At the top of a robot's lifting column, this part joins a mild-steel tube, 180 mm outside with a 6 mm wall, to the flange of the shoulder drive. With the flange's seat as z = 0, the tube ends at z = -24; the flange has eight 9 mm holes on a 164 mm circle, the first at 22.5°, and the drive's housing, 145.85 mm across, hangs through the middle and must sit square to the tube. The arm tips the joint with about 300 N m and turns it with up to 380 N m, indoors, and 200 are needed a year.

The joint must be square to a tube that welding will distort. So the ring is turned from S235 tube with stock left on its face and in its bore, welded on, and only then faced, bored to 146 mm and tapped.

A spigot of 167.5 mm reaches 6 mm into the tube's 168 mm bore and centres the ring for welding. Outside, the ring matches the tube's 180 mm.

Between bore and outside lie 17 mm of steel. Eight M8 threads on the 164 mm circle leave 5 mm inside and 4 mm outside, and they are 14 mm deep in a ring 24 mm high. The tipping moment puts at most 4 x 300 / (8 x 0.164) = 915 N on one screw, which is light work for an M8. Below z = -26 the bore opens to 150 mm.

CAD program (FreeCAD, mm):

```python
"""Column ring."""

import math
import FreeCAD as App
import Part
from FreeCAD import Vector

PITCH = {3: 0.5, 4: 0.7, 5: 0.8, 6: 1, 8: 1.25, 10: 1.5, 12: 1.75, 14: 1.5, 16: 2, 18: 1.5}  # M14 and M18 are fine threads
LEAD = 0.5
COLUMN_D = 180
COLUMN_WALL = 6
RING_H = 24
FLANGE_CIRCLE = 164
GEAR_D = 146


def polar(r, angle):
    return r * math.cos(math.radians(angle)), r * math.sin(math.radians(angle))


def circle_of(d, count, first=0, x=0):
    """Evenly spaced spots on a bolt circle about (x, 0)."""
    return [Vector(x + u, v, 0) for u, v in (polar(d / 2, first + 360 * k / count) for k in range(count))]


def section(*points):
    """Half the section of a round piece, from (diameter, z); a third number chamfers that corner."""
    corners, out = [Vector(p[0] / 2, 0, p[1]) for p in points], []
    for k, (p, here) in enumerate(zip(points, corners)):
        beside = corners[k - 1], corners[(k + 1) % len(corners)]
        out += [here + (other - here).normalize() * p[2] for other in beside] if len(p) > 2 else [here]
    return Part.Face(Part.makePolygon([*out, out[0]]))


def drilled(shape, places, d, depth):
    return shape.cut([Part.makeCylinder(d / 2, depth, p, Vector(0, 0, -1)) for p in places])


def tapped(shape, places, m, depth):
    """A blind thread, with its core hole two pitches deeper."""
    shape = drilled(shape, places, m, depth)
    return drilled(shape, places, round(m - PITCH[m], 1), depth + 2 * PITCH[m])


def column_ring_blank(stock):
    bore, spigot = GEAR_D - 2 * stock, COLUMN_D - 2 * COLUMN_WALL - 0.5
    profile = section((bore, stock, LEAD), (COLUMN_D, stock), (COLUMN_D, -RING_H), (spigot, -RING_H), (spigot, -RING_H - 6, 1), (GEAR_D + 4, -RING_H - 6), (GEAR_D + 4, -RING_H - 2), (bore, -RING_H - 2))
    return profile.revolve(Vector(0, 0, 0), Vector(0, 0, 1), 360)


ring = column_ring_blank(0)
ring = tapped(ring, circle_of(FLANGE_CIRCLE, 8, 22.5), 8, 14)

result = ring
Part.show(result)
```
